One prong of a robot's wrist fork supports the swinging tool head on a ball bearing. Design the piece that carries this bearing in the prong.

Measure outwards from the fork's middle plane. The prong reaches from 32 to 45 mm. It has a 57 mm bore and, from its outer face, a recess 70.4 mm across and 5 mm deep with eight M3 threads on a 64 mm circle. The bearing, 30 × 42 × 7 mm, lies at 37 to 44 mm on the head's journal. A lip seal, 32 × 42 × 4 mm, must sit on its inner side. The journal passes outwards through the holder, and a pulley turns from 48.5 mm on.

A gear in the other prong fixes the head sideways, so this bearing must not. It carries up to about 300 N radially at 50 rpm. Coolant can splash the inner side. We make 1,200 forks a year.

Bearing and pilot must share one axis, so I turn both in one chucking, from 6061-T6.

The 56.96 mm pilot centres the holder in the prong. A 70 mm flange, 5 mm thick, fills the recess and takes eight M3 screws. They are ample for 300 N, since the pilot carries the radial load.

A single 42.02 mm bore takes both seal and bearing, pushed in from the inner side. It ends 0.5 mm beyond the bearing's outer face. This gap, with the sliding fit, lets the outer ring float, so the gear alone locates the head.

That bore runs to 44.5 mm, almost through to the flange's outer face. A raised boss, 50 mm across and 2 mm high, therefore gives the end wall 2.5 mm of thickness and still clears the pulley by 1.5 mm. The 39 mm hole in it lets the journal through. The piece is anodised against coolant. A layer of 0.02 mm would narrow the bore by about as much and take up the sliding fit, so bore and pilot are turned to reach their sizes after anodising.

Metal on metal, the holder would let coolant creep past the pilot, which has 0.04 mm of play, and along the M3 threads, which run right through the prong. I therefore bed the flange in flange sealant and the screws in thread sealant. The flange sealant goes on the flange's inner face only, 8 mm from the mouth of the bore, to keep it out of the bearing. Both are renewed whenever the holder comes out.

The model, in CadQuery:

```python
"""Bearing holder."""

import math
import cadquery as cq


def polar(radius, angle):
    return radius * math.cos(math.radians(angle)), radius * math.sin(math.radians(angle))


def bolt_circle(d, count):
    """Evenly spaced holes that straddle the centre line."""
    return [polar(d / 2, (k + 0.5) * 360 / count) for k in range(count)]


LEAD = 0.5  # lead-in chamfer
PLAY = 0.04  # off the diameter of a pilot
SLIDING = 0.02
CLEAR = {3: 3.4, 4: 4.5, 5: 5.5, 6: 6.6, 8: 9, 10: 11}
FORK_GAP = 64
FORK_SIDE = 45
HOLDER_PILOT, HOLDER_D, HOLDER_T, HOLDER_SPOTS = 57, 70, 5, bolt_circle(64, 8)  # the flange lies in flange sealant, the screws in thread sealant
SUPPORT_BEARING = (30, 42, 7, 33.8)
SUPPORT_SEAT = SUPPORT_BEARING[1] + SLIDING
SUPPORT_FLOAT = 0.5  # the gear in the other prong alone locates the head
SUPPORT_Y = 37


def turned(profile):
    """Revolves corners (diameter, height) about the Z axis."""
    return (
        cq.Workplane("XZ")
        .polyline([(d / 2, h) for d, h in profile])
        .close()
        .revolve(360, (0, 0, 0), (0, 1, 0))
    )


HOLDER_START, HOLDER_Y, HOLDER_FLOOR, HOLDER_END = FORK_GAP / 2, FORK_SIDE - HOLDER_T, SUPPORT_Y + SUPPORT_BEARING[2] + SUPPORT_FLOAT, FORK_SIDE + 2
HOLDER_OUTSIDE = [
    (HOLDER_PILOT - PLAY - 2 * LEAD, HOLDER_START),
    (HOLDER_PILOT - PLAY, HOLDER_START + LEAD),
    (HOLDER_PILOT - PLAY, HOLDER_Y),
    (HOLDER_D, HOLDER_Y),
    (HOLDER_D, FORK_SIDE),
    (50, FORK_SIDE),
    (50, HOLDER_END),
]
HOLDER_INSIDE = [
    (39, HOLDER_END),
    (39, HOLDER_FLOOR),
    (SUPPORT_SEAT, HOLDER_FLOOR),
    (SUPPORT_SEAT, HOLDER_START + LEAD),
    (SUPPORT_BEARING[1] + 2 * LEAD, HOLDER_START),
]

result = (
    turned(HOLDER_OUTSIDE + HOLDER_INSIDE)
    .faces(">Z")
    .workplane(origin=(0, 0, 0))
    .pushPoints(HOLDER_SPOTS)
    .hole(CLEAR[3])
)
```
